- A smooth housing round the motor mount at the end of a drone's arm. It shelters a speed controller and its leads; a separate bracket carries the motor.
- Datum: where motor axis and arm axis cross; x outward along the arm, z up.
- Arm: shoulder of 32 at x −84, then a tenon of 29 to x −34, with a key 3 wide and 0.7 high on its side (+y).
- Bracket: goes in from below; 40 wide, x −55 to 20, top at z 22.
- Motor: stands on the bracket. Base 59 across; above z 30 an 87 mm ring turns.
- Bottom cover: 108 x 1.5, outside face at z −20, screws at x ±11, y ±47. It carries the controller, 66 x 38 x 16 and 74 g.
- Screw pads: two, 28 x 6 x 3, bonded inside the pod over the cover's screw holes, with holes of 1.7. They give the 2.2 tapping screws their length of thread.
- Propeller wash, sun and rain; 1,200 a year.

With the motor's load elsewhere, the pod needs only a thin, closed shape. Rotomoulding in PA6 gives a hollow bowl and neck in one piece, without a core. It wants an even wall and soft corners, so the wall is 1.5, the outer rims and the well's corners have 2 mm radii and the neck blends in by 7. Left sharp, the corner of the well's floor would come out thin, for there the mould juts into the pod. The cover's recess is only 1.5 deep, so its corners have 0.5. A sharp-edged cover would stand 0.06 off its seat on that radius: the cover's designer is asked to break its inner edge by 0.3.

The bowl is widest, 129, just above the arm's axis. A well of 92 sinks the motor 11 deep and leaves its ring 2.5 a side. The well's floor stays 1 above the bracket, so the pod never carries the motor. A routed opening of 74 lets the motor's base through.

Below, a 1.5 recess takes the cover flush. The opening is 102 across, wide enough for the bracket, and leaves a land for each pair of screws.

The neck is bored to 29.2 and keyed, which sets the pod upright. Only 0.7 of wall remains behind the keyway; a fairing can afford that.

The part in CadQuery (millimetres):

```python
"""Pod."""

import math
import cadquery as cq

GLUE = 0.1  # bond line
PILOT = {2.2: 1.7}  # holes for tapping screws
ARM_TIP_D = 32
NECK = 84  # from the motor's axis to the arm's shoulder
TENON_D, TENON_L, TENON_KEY_W, TENON_KEY_DEPTH = 29, 50, 3, 0.7
POD_R, POD_BELT = 64.5, 4
POD_BOTTOM, POD_BOTTOM_R = -20, 57.5
POD_TOP, POD_TOP_R = 33, 54
POD_EDGE, RECESS_EDGE, NECK_BLEND = 2, 0.5, 7  # the mould's radii
POD_WALL = 1.5
WELL_R, WELL_OPEN_R, WELL_GAP = 46, 37, 1  # the well's floor stands clear of the motor bracket
MOTOR_Z = 22
COVER_D, COVER_T = 108, 1.5
COVER_SCREWS = [(x, y) for x in (-11, 11) for y in (-47, 47)]


def polygon_face(*points):
    """A flat face with these corners."""
    return cq.Face.makeFromWires(cq.Wire.makePolygon([cq.Vector(*p) for p in points], close=True))


def rounded(face, radius, *points):
    """The face with its corners at these points rounded."""
    corners = [min(face.Vertices(), key=lambda v: (v.Center() - cq.Vector(*p)).Length) for p in points]
    return face.fillet2D(radius, corners)


def inside_of(side, inset):
    """The curve that runs a wall's thickness inside a side."""
    if not inset:
        return side
    points = [side.positionAt(k / 16) + cq.Vector(0, 0, inset).cross(side.tangentAt(k / 16)) for k in range(17)]
    return cq.Edge.makeSpline(points, tangents=[side.tangentAt(0), side.tangentAt(1)], scale=False)


COVER_SEAT, WELL_Z = POD_BOTTOM + COVER_T, MOTOR_Z + WELL_GAP + POD_WALL


def pod_bowl(inset):
    """The pod's half section, with the motor's well above and the cover's recess below."""
    side = inside_of(
        cq.Edge.makeThreePointArc(
            cq.Vector(POD_BOTTOM_R, POD_BOTTOM), cq.Vector(POD_R, POD_BELT), cq.Vector(POD_TOP_R, POD_TOP)
        ),
        inset,
    )
    well = polygon_face((0, WELL_Z), (WELL_R, WELL_Z), (WELL_R + 0.4, POD_TOP), (0, POD_TOP))
    recess = polygon_face(
        (0, POD_BOTTOM), (COVER_D / 2 + 0.4, POD_BOTTOM), (COVER_D / 2 + 0.2, COVER_SEAT), (0, COVER_SEAT)
    )
    hollows = [
        rounded(well, POD_EDGE, (WELL_R, WELL_Z)),
        rounded(recess, RECESS_EDGE, (COVER_D / 2 + 0.2, COVER_SEAT)),
    ]
    if inset:
        hollows = [cq.Face.makeFromWires(h.outerWire().offset2D(inset)[0]) for h in hollows]

    start, end = side.positionAt(0), side.positionAt(1)
    rest = cq.Wire.makePolygon([end, cq.Vector(0, end.y), cq.Vector(0, start.y), start])
    section = cq.Face.makeFromWires(cq.Wire.assembleEdges([side, *rest.Edges()]))
    if inset:
        low, high = POD_BOTTOM + inset, POD_TOP - inset
        section = section.intersect(polygon_face((-NECK, low), (NECK, low), (NECK, high), (-NECK, high))).Faces()[0]
    else:
        section = rounded(section, POD_EDGE, (POD_BOTTOM_R, POD_BOTTOM), (POD_TOP_R, POD_TOP))
    section = section.cut(*hollows).Faces()[0]
    if not inset:  # the mouths of the well and the recess
        section = rounded(section, POD_EDGE, (WELL_R + 0.4, POD_TOP))
        section = rounded(section, RECESS_EDGE, (COVER_D / 2 + 0.4, POD_BOTTOM))
    return section.moved(cq.Location(cq.Plane.named("XZ")))


def pod_body(inset=0):
    """The closed pod with its neck: its outside, or the room within a wall of that thickness."""
    bowl = cq.Solid.revolve(pod_bowl(inset), 360, cq.Vector(0, 0, 0), cq.Vector(0, 0, 1))
    neck = (
        cq.Workplane("YZ", origin=(inset - NECK, 0, 0))
        .circle(ARM_TIP_D / 2 - inset)
        .extrude(NECK - WELL_R)
    )
    return (
        cq.Workplane(obj=bowl)
        .union(neck)
        .edges("%BSPLINE")
        .filter(lambda e: e.Center().x < 0)
        .fillet(NECK_BLEND + inset)
    )


def pod_hatch():
    """The opening under the cover, which leaves a ledge, and a land for each pair of screws."""
    lands = (
        cq.Workplane("XY")
        .rarray(1, 2 * (COVER_SCREWS[-1][1] + 6), 1, 2)
        .rect(2 * COVER_SCREWS[-1][0] + 10, 20)
        .extrude(POD_BOTTOM)
        .edges("|Z")
        .fillet(1.5)
    )
    return (
        cq.Workplane("XY")
        .circle(COVER_D / 2 - 3)
        .extrude(POD_BOTTOM)
        .cut(lands)
        .edges("|Z")
        .filter(lambda e: math.hypot(e.Center().x, e.Center().y) > COVER_D / 2 - 3.01 and abs(e.Center().y) > 1)
        .fillet(2.2)
    )


def tenon_seat():
    """The keyed bore for the arm's tenon, at the pod's mouth."""
    key_reach = TENON_D / 2 + TENON_KEY_DEPTH + GLUE
    return (
        cq.Workplane("YZ", origin=(-NECK, 0, 0))
        .circle(TENON_D / 2 + GLUE)
        .extrude(TENON_L)
        .moveTo(key_reach / 2, 0)
        .rect(key_reach, TENON_KEY_W + 2 * GLUE)
        .extrude(TENON_L)
    )


well_opening = cq.Workplane("XY").circle(WELL_OPEN_R).extrude(POD_TOP)
cover_pilots = (
    cq.Workplane("XY", origin=(0, 0, COVER_SEAT))
    .pushPoints(COVER_SCREWS)
    .circle(PILOT[2.2] / 2)
    .extrude(POD_WALL)
)

pod = (
    pod_body()
    .cut(pod_body(POD_WALL))
    .cut(well_opening)
    .cut(pod_hatch())
    .cut(cover_pilots)
    .cut(tenon_seat())
)

result = pod
```
